This is the door's half of a small lantern hinge; two hinges per door, 100,000 halves a year. The datum is the pin's axis, upright, 1.95 mm in front of the door's face and 1 mm outside its edge. The steel stile offers a flat face from 2.4 to 11 mm from the axis. The pin is 2 mm thick and 19 mm long, with a 2.4 mm knurl over its top 3.5 mm that must grip this part. The post's half has one knuckle, 9 mm long, at the middle of the pin, and has to turn freely even when coated. The door weighs 1.3 N; with the hinges 74 mm apart, each also takes about 0.8 N sideways.

The forces are tiny, so clearances and welding decide the shape. I stamp it from 0.8 mm DC01 and curl two knuckles, one above and one below the post's. Each is 4.7 mm long, which leaves 0.3 mm for coat and movement at either end of the middle one.

The bore is 2.3 mm: loose on the 2 mm shank, tight on the 2.4 mm knurl. Bore radius and sheet together make 1.95 mm, so the leaf lies flat on the door. The curl runs through 295 degrees, and the slot left is narrower than the pin.

The flat starts 2.25 mm from the axis, clear of the other half's curl, and ends at 8 mm, well within the stile's face. That gives 5.6 mm of flat lap over the full 19 mm height, enough for projection welding. A plain leaf would spread the current over the whole lap, about 106 mm², so I press two pips out toward the stile, which gather it on 5 mm². They sit 5.2 mm from the axis and 5.5 mm above and below mid-height, each 0.4 mm high and 1.8 mm across its flat top, with walls at 45 degrees; they collapse in the weld, and the leaf comes to lie on the door. The powder coat follows after welding.

The part in OpenSCAD (millimetres):

```openscad
// Door leaf.

$fn = 96;

SHEET = 0.8;
HINGE_LENGTH = 19;
DOOR_LEAF = 8;
KNUCKLE = 9; // the middle one
KNUCKLE_PLAY = 0.3; // at each end of it
KNUCKLE_BORE = 2.3;
KNUCKLE_CURL = 295;
PIP_TOP = 1.8; // two pips for the projection weld to the stile; they collapse in it
PIP_HEIGHT = 0.4;
PIP_EDGE = 2.8; // from the edge of the leaf
LEAF_PIP_PITCH = 11;
OUTER_KNUCKLE = (HINGE_LENGTH - KNUCKLE) / 2 - KNUCKLE_PLAY;
KNUCKLE_R = KNUCKLE_BORE / 2 + SHEET;
LEAF_SETBACK = KNUCKLE_R + KNUCKLE_PLAY;
eps = 0.01;

// Point on the knuckle's curl, the angle running clockwise from the top.
function on_curl(radius, angle) = radius * [sin(angle), cos(angle)];

module leaf() {
    translate([-DOOR_LEAF, KNUCKLE_BORE / 2, -HINGE_LENGTH / 2])
        cube([DOOR_LEAF - LEAF_SETBACK, SHEET, HINGE_LENGTH]);
}

module knuckle(length) {
    steps = ceil($fn * KNUCKLE_CURL / 360);
    linear_extrude(length, center = true)
        polygon([
            [-LEAF_SETBACK - eps, KNUCKLE_R],
            for (i = [0 : steps]) on_curl(KNUCKLE_R, KNUCKLE_CURL * i / steps),
            for (i = [steps : -1 : 0]) on_curl(KNUCKLE_BORE / 2, KNUCKLE_CURL * i / steps),
            [-LEAF_SETBACK - eps, KNUCKLE_BORE / 2]
        ]);
}

// Cone along +y, its foot sunk by eps; the walls are at 45 degrees
module pip() {
    rotate([-90, 0, 0])
        translate([0, 0, -eps])
            cylinder(h = PIP_HEIGHT + eps, r1 = PIP_TOP / 2 + PIP_HEIGHT + eps, r2 = PIP_TOP / 2);
}

// Each pip stands on the stile's side, with its dimple behind it
module pips(y) {
    for (z = [-LEAF_PIP_PITCH / 2, LEAF_PIP_PITCH / 2])
        translate([PIP_EDGE - DOOR_LEAF, y, z])
            pip();
}

difference() {
    union() {
        leaf();
        for (way = [-1, 1])
            translate([0, 0, way * (HINGE_LENGTH - OUTER_KNUCKLE) / 2])
                knuckle(OUTER_KNUCKLE);
        pips(KNUCKLE_R);
    }
    pips(KNUCKLE_BORE / 2);
}
```
